Cartons 240 mm high travel along a roller table. This rail keeps them from running off one side.

What it must fit:

- Four 16 mm round rods hold it from behind and are welded to its back. Counted from the first, they stand at 0, 635, 1,265 and 1,925 mm, all 88 mm above the rollers.
- A bent lead-in, 60 mm high, is welded to its inlet end, 25 mm before the first rod. The rail must run past the last rod.
- A pusher plate moves 16 mm in front of the guiding face, so nothing may stand forward of it.

What it must bear: a row of three cartons, 45 kg in all, leaning on it with 155 N at any point, and cartons rubbing along it for two shifts a day.

Quantity: 150 a year.

The longest gap between rods is 660 mm. A row leaning in its middle bends the rail with 155 x 660 / 4 = 26 N m. A flat strip of 60 x 2 mm would see about 640 MPa and stay bent.

Two lips, folded back 18 mm along the top and bottom edges, bring that down to about 74 MPa with the same 2 mm sheet. They point away from the cartons, so the face stays flat for the pusher to pass. The rounded folds also spare the cardboard a cut edge.

The rail is S235, cut by laser and folded. It is 60 mm high to match the lead-in, and 2,025 mm long, which takes it 75 mm past the last rod. It has no holes, because the rods are welded on and no screw head can catch a carton.

The model, in OpenSCAD:

```openscad
// Table rail. x runs from the inlet end, so the first rod stands at x = 25; z = 0 is the rods' height, 88 above the rollers.

$fn = 96;

GUIDE_H = 60;
RAIL_T = 2;
LIP = 18;
TABLE_RAIL = 2025;
eps = 0.01;

// The rail's outline, drawn in by inset, with its two bends rounded about the same centres.
module outline(inset, lip) {
    bend = 2 * RAIL_T;
    hull() {
        for (side = [-1, 1])
            translate([-bend, side * (GUIDE_H / 2 - bend)])
                circle(bend - inset);
        translate([-lip, -GUIDE_H / 2 + inset])
            square([lip - bend, GUIDE_H - 2 * inset]);
    }
}

// The face is y = 0, and the lips point back to -y.
module lipped_rail(length) {
    rotate([90, 0, 90])
        linear_extrude(length)
            difference() {
                outline(0, LIP);
                outline(RAIL_T, LIP + eps);
            }
}

lipped_rail(TABLE_RAIL);
```
